Two flat hub plates of a multicopter, each 2 mm thick, lie 26 mm apart. Arm clamps hold them at the six corners, and something must hold them apart along each side between the corners. That is this part, six to a frame, 6,000 a year.

In each plate it finds two slots, 6.5 mm long and 2.1 mm wide with round ends, on 36 mm centres along the side. The slots in the upper and lower plate line up. At least 80 mm is free along the side between the clamps.

When the clamp screws are tightened, the plates close by up to 0.2 mm, and the part has to take that squeeze. Nothing may stand out beyond the plates' outer faces. Students drop it into place by hand before the second plate goes on. It works outdoors and should weigh next to nothing.

The slots are 2.1 mm wide, so a flat piece of 2 mm sheet fits them directly. Sheet near its upper limit of 2.1 mm needs its tabs eased. Carbon/epoxy is light, stiff and indifferent to rain, and the profile is routed in one pass round.

The body is 41 mm wide and exactly 26 mm high. As the clamps close, the plates pinch it, so it can't rattle and needs no fastener. Four tabs, 5 mm wide, bring the height to 30 mm, level with the plates' outer faces.

A 5 mm tab in a 6.5 mm slot sounds loose, but the slot's ends are round. Square corners on the tab would meet them at about 5.04 mm, and in sheet over 2.01 mm they would jam. All cut edges are therefore broken by 0.2 mm by hand after routing, which also keeps carbon splinters out of fingers. The model draws them sharp and carries a note for the maker. Sheet up to about 2.09 mm then goes in, and a web of 2 mm sheet is still located along the side to about 0.2 mm either way. The tab tips are chamfered by 0.3 mm so that they find the slots.

A round cutter can't leave a sharp corner at a tab's root. Reliefs of 1.1 mm radius there let the straight edges seat on the plates. A 5 mm hole and four ring sectors are cut through the middle.

The model, in FreeCAD:

```python
"""Side web."""

import math

import FreeCAD as App
import Part
from FreeCAD import Vector

SHEET = 2
HUB_GAP = 26  # between the plates, set by the clamps
ROUTED_R = 1.1  # inside corners and reliefs, as the cutter leaves them
SMALL_LEAD_IN = 0.3  # on the tabs' tips
# All cut edges are broken 0.2 by hand after routing, for the slots' round ends and for fingers; they are drawn sharp
SECTOR_ANGLE = 45
SECTOR_START = 45
WEB_WIDTH = 41  # it is as high as the gap, and the plates pinch it as the clamps close
TAB_WIDTH = 5
WEB_HOLE, WEB_SECTOR_INNER, WEB_SECTOR_OUTER = 5, 5, 9.5

Z = Vector(0, 0, 1)


def polar(radius, angle):
    a = math.radians(angle)
    return Vector(radius * math.cos(a), radius * math.sin(a), 0)


def pinwheel(inner, outer, start):
    """Four ring sectors round the centre."""
    middle = start + SECTOR_ANGLE / 2
    end = start + SECTOR_ANGLE
    near = Part.Arc(polar(inner, end), polar(inner, middle), polar(inner, start)).toShape()
    far = Part.Arc(polar(outer, start), polar(outer, middle), polar(outer, end)).toShape()
    wire = Part.Wire([
        Part.makeLine(polar(inner, start), polar(outer, start)),
        far,
        Part.makeLine(polar(outer, end), polar(inner, end)),
        near,
    ])
    sector = Part.Face(wire).extrude(Vector(0, 0, SHEET))
    corners = [e for e in sector.Edges if e.BoundBox.ZLength > SHEET / 2]
    sector = sector.makeFillet(ROUTED_R, corners)
    return [sector.rotated(Vector(0, 0, 0), Z, 90 * i) for i in range(4)]


x_out = WEB_WIDTH / 2
x_in = x_out - TAB_WIDTH
y_root = HUB_GAP / 2
y_tip = y_root + SHEET
x_relief = x_in - ROUTED_R


def relief(x):
    """Relief at a tab's root, drawn from right to left."""
    return Part.Arc(
        Vector(x + ROUTED_R, y_root, 0),
        Vector(x, y_root - ROUTED_R, 0),
        Vector(x - ROUTED_R, y_root, 0),
    ).toShape()


right_tab = Part.makePolygon([
    Vector(x_out, y_tip - SMALL_LEAD_IN, 0),
    Vector(x_out - SMALL_LEAD_IN, y_tip, 0),
    Vector(x_in + SMALL_LEAD_IN, y_tip, 0),
    Vector(x_in, y_tip - SMALL_LEAD_IN, 0),
    Vector(x_in, y_root, 0),
])
top = Part.makeLine(
    Vector(x_relief - ROUTED_R, y_root, 0),
    Vector(-x_relief + ROUTED_R, y_root, 0),
)
left_tab = Part.makePolygon([
    Vector(-x_in, y_root, 0),
    Vector(-x_in, y_tip - SMALL_LEAD_IN, 0),
    Vector(-x_in - SMALL_LEAD_IN, y_tip, 0),
    Vector(-x_out + SMALL_LEAD_IN, y_tip, 0),
    Vector(-x_out, y_tip - SMALL_LEAD_IN, 0),
    Vector(-x_out, -y_tip + SMALL_LEAD_IN, 0),
])

# the outline is the same after half a turn
half = right_tab.Edges + [relief(x_relief), top, relief(-x_relief)] + left_tab.Edges
outline = Part.Wire(half + [e.rotated(Vector(0, 0, 0), Z, 180) for e in half])

web = Part.Face(outline).extrude(Vector(0, 0, SHEET))
web = web.cut(Part.makeCylinder(WEB_HOLE / 2, SHEET))
for sector in pinwheel(WEB_SECTOR_INNER, WEB_SECTOR_OUTER, SECTOR_START):
    web = web.cut(sector)

result = web
Part.show(result)
```
